On the arm of a camera crane, three feed-through connectors need a mount where the crane's cables meet those of the camera head. Their threads are M16 x 1.5, 1/2-28 UNEF and M8 x 1, each with a 0.7 mm deep flat against turning, and their nuts are 19, 16 and 11 mm across flats. Cables must leave parallel to the arm, in both directions. The arm's face is flat and 110 mm wide, with four M3 threads in a rectangle 66 mm across by 14 mm along. It works outdoors, and plugs are pushed and pulled daily; 60 are needed a year.

Cables running both ways along the arm call for a wall standing square to its face. One bend in 2 mm aluminium sheet gives that wall and its foot, and the laser cuts every hole in the flat.

The foot is 80 mm wide and 32 mm long, with 3.4 mm holes for the four M3 screws. The first pair is 12 mm from the wall's outer face, clear of the 2 mm inside bend radius.

The wall is 34 mm high. The connectors sit 20 mm above the arm, so the largest nut, 22 mm over its corners, clears the face by 9 mm. They are spaced 27 and 23 mm apart, leaving room to turn each nut. The holes are D-shaped and 0.3 mm over thread size, so the connectors cannot twist when a plug is tightened. The free corners are rounded to 4 mm for hands and cables.

The part in CadQuery (millimetres):

```python
"""Neck panel."""

import math

import cadquery as cq

CLEAR = {3: 3.4, 4: 4.5, 5: 5.5, 6: 6.6, 8: 9.0, 10: 11.0}
PANEL_T = 2
PANEL_R = 4
SOCKET_THREAD = {"inlet": (12, 1), "outlet": (16, 1.5), "video": (12.7, 25.4 / 28), "lens": (8, 1)}
SOCKET_FLAT = 0.7
SOCKET_PLAY = 0.15
NECK_PANEL_L = 32
NECK_PANEL_W = 80
NECK_PANEL_H = 34
NECK_PANEL_BEND = 2
NECK_PANEL_SCREWS = [(x, y) for x in (12, 26) for y in (-33, 33)]
NECK_SOCKETS, COUPLER_Z = {"main": ("outlet", -24), "video": ("video", 3), "lens": ("lens", 26)}, 20  # the head's leads plug in at the wall's outer face, the crane's on the foot's side


def socket_hole(plane, kind):
    """D-shaped, with its flat toward +x."""
    radius = SOCKET_THREAD[kind][0] / 2 + SOCKET_PLAY
    flat = radius - SOCKET_FLAT
    half = math.sqrt(radius**2 - flat**2)
    return (
        cq.Workplane(plane)
        .moveTo(flat, -half)
        .lineTo(flat, half)
        .threePointArc((-radius, 0), (flat, -half))
        .close()
    )


COUPLERS = {
    name: cq.Plane(origin=(0, y, COUPLER_Z), xDir=(0, 0, 1), normal=(-1, 0, 0))
    for name, (_, y) in NECK_SOCKETS.items()
}

bend = NECK_PANEL_BEND + PANEL_T
panel = (
    cq.Workplane("XZ")
    .moveTo(bend, 0)
    .lineTo(NECK_PANEL_L, 0)
    .lineTo(NECK_PANEL_L, PANEL_T)
    .lineTo(bend, PANEL_T)
    .tangentArcPoint((PANEL_T, bend), relative=False)
    .lineTo(PANEL_T, NECK_PANEL_H)
    .lineTo(0, NECK_PANEL_H)
    .lineTo(0, bend)
    .tangentArcPoint((bend, 0), relative=False)
    .close()
    .extrude(NECK_PANEL_W / 2, both=True)
    .edges("(|Z and >X) or (|X and >Z)")
    .fillet(PANEL_R)
)
panel = panel.cut(
    cq.Workplane("XY").pushPoints(NECK_PANEL_SCREWS).circle(CLEAR[3] / 2).extrude(PANEL_T)
)
for name, (kind, _) in NECK_SOCKETS.items():
    panel = panel.cut(socket_hole(COUPLERS[name], kind).extrude(-PANEL_T))

result = panel
```
